Each wheel of a cat toy turns on its own short axle, 200,000 a year in all. Distances run outward from the toy's middle. Plastic bearings are bored 2.12 mm from 5.85 to 9.6 and 3.12 mm from 13.4 to 19.9. The inner one is closed at 5.85; beyond 15.2 the outer one is a slender neck that gives under load. A gear between them, from 10.1 to 12.6, has a 2.48 mm bore with flats 2.08 apart. The wheel slides on from outside: its bore is 3.1 mm, with flats 2.2 apart from 26.7 to 32, and sprung barbs closing to 2.4 mm at about 21.4. A landing puts 285 N across the axle at 24.3. It runs at 1,100 rpm among hair and saliva, and must not drift along its bearings.

The landing decides the material. As the neck gives, the lever grows to 24.3 − 15.2 = 9.1 mm, and a 3 mm shaft sees 285 × 9.1 / 2.65 = 980 MPa. The gear's flatted seat sees more: if the inner bearing pushes back at its middle, about 7.8, the seat bends under 285 × 9.1 × 4.8 / 7.4 = 1,680 N mm at the collar, and 1,680 / 1.38 = 1,220 MPa across its flats. 23MnB4 hardened to 38 HRC yields near 1,000 MPa, so the skin of the seat yields in such a landing. The whole seat folds only near 1,000 × 2.19 = 2,190 N mm, so the axle should bend slightly at most; a drop test must confirm that the wheel still runs true.

Cold heading forms the steps, the collar and both pairs of flats in a few blows. The groove is rolled before hardening. After it, 8 µm of chemical nickel keeps saliva from rusting the steel; the sizes given here are over the nickel.

The diameters are 2 mm inside, 2.5 under the gear and 3 outside, so the gear slides on from the inner end up to a 3.8 mm collar. That collar also stops the axle from moving outward; the closed end of the inner bore, 0.15 mm away, stops it from moving inward. Flats 2.1 mm across drive both gear and wheel, and the wheel stops where the outer flats end, at 26.7.

The groove, 2.4 mm across and 1.3 wide, lies on the plain round, so it doesn't cut into the flats. A 0.6 mm point opens the barbs.

CAD program (CadQuery, mm):

```python
"""Stub axle. Two flats drive the gear and two the hub; the groove for the hub's barbs lies on the plain round."""

import cadquery as cq

TRACK = 48.6
HUB_WALL = 2.2
HUB_SHOULDER = 4.6
HUB_FLOOR = HUB_SHOULDER - HUB_WALL
HUB_BOSS_END = -3.8
GEAR_WIDE = 2.5
GEAR_SEAT_D = 2.5
AXLE_D, AXLE_OUTER, AXLE_POINT = 3, 31.6, 0.6  # this end overhangs the outer bearing, and bears a landing on the wheel
AXLE_TAIL_D, AXLE_INNER, AXLE_CHAMFER = 2, 6, 0.3
AXLE_COLLAR_D, AXLE_COLLAR_X, AXLE_COLLAR_WIDE = 3.8, 12.6, 0.6
AXLE_FLATS, AXLE_FLAT_X = 2.1, TRACK / 2 + HUB_FLOOR  # across the flats, under gear and hub; the hub stops where its flats end
GROOVE_D, GROOVE_X, GROOVE_WIDE = 2.4, TRACK / 2 + HUB_BOSS_END + 0.2, 1.3
GEAR_X = AXLE_COLLAR_X - GEAR_WIDE
GEAR_LEAD_X = GEAR_X - AXLE_CHAMFER  # where the cone that leads the gear on to its seat begins


def axle_profile():
    """Radius and distance from the middle of the toy: inner journal, gear seat, collar, outer journal and point."""
    tail, seat, collar, r = AXLE_TAIL_D / 2, GEAR_SEAT_D / 2, AXLE_COLLAR_D / 2, AXLE_D / 2
    collar_end = AXLE_COLLAR_X + AXLE_COLLAR_WIDE
    return [(0, AXLE_INNER), (tail - AXLE_CHAMFER, AXLE_INNER), (tail, AXLE_INNER + AXLE_CHAMFER), (tail, GEAR_LEAD_X), (seat, GEAR_X),
            (seat, AXLE_COLLAR_X), (collar, AXLE_COLLAR_X), (collar, collar_end), (r, collar_end),
            (r, AXLE_OUTER - AXLE_POINT), (r - AXLE_POINT, AXLE_OUTER), (0, AXLE_OUTER)]


axle = cq.Workplane("XZ").polyline(axle_profile()).close().revolve(360, (0, 0, 0), (0, 1, 0))

groove = cq.Workplane("XY", origin=(0, 0, GROOVE_X)).circle(AXLE_D).circle(GROOVE_D / 2).extrude(GROOVE_WIDE)
axle = axle.cut(groove)

for start, end in ((GEAR_LEAD_X, AXLE_COLLAR_X), (AXLE_FLAT_X, AXLE_OUTER)):
    flats = (
        cq.Workplane("XY", origin=(0, 0, start))
        .rarray(1, AXLE_FLATS + AXLE_D, 1, 2)
        .rect(AXLE_D, AXLE_D)
        .extrude(end - start)
    )
    axle = axle.cut(flats)

result = axle
```
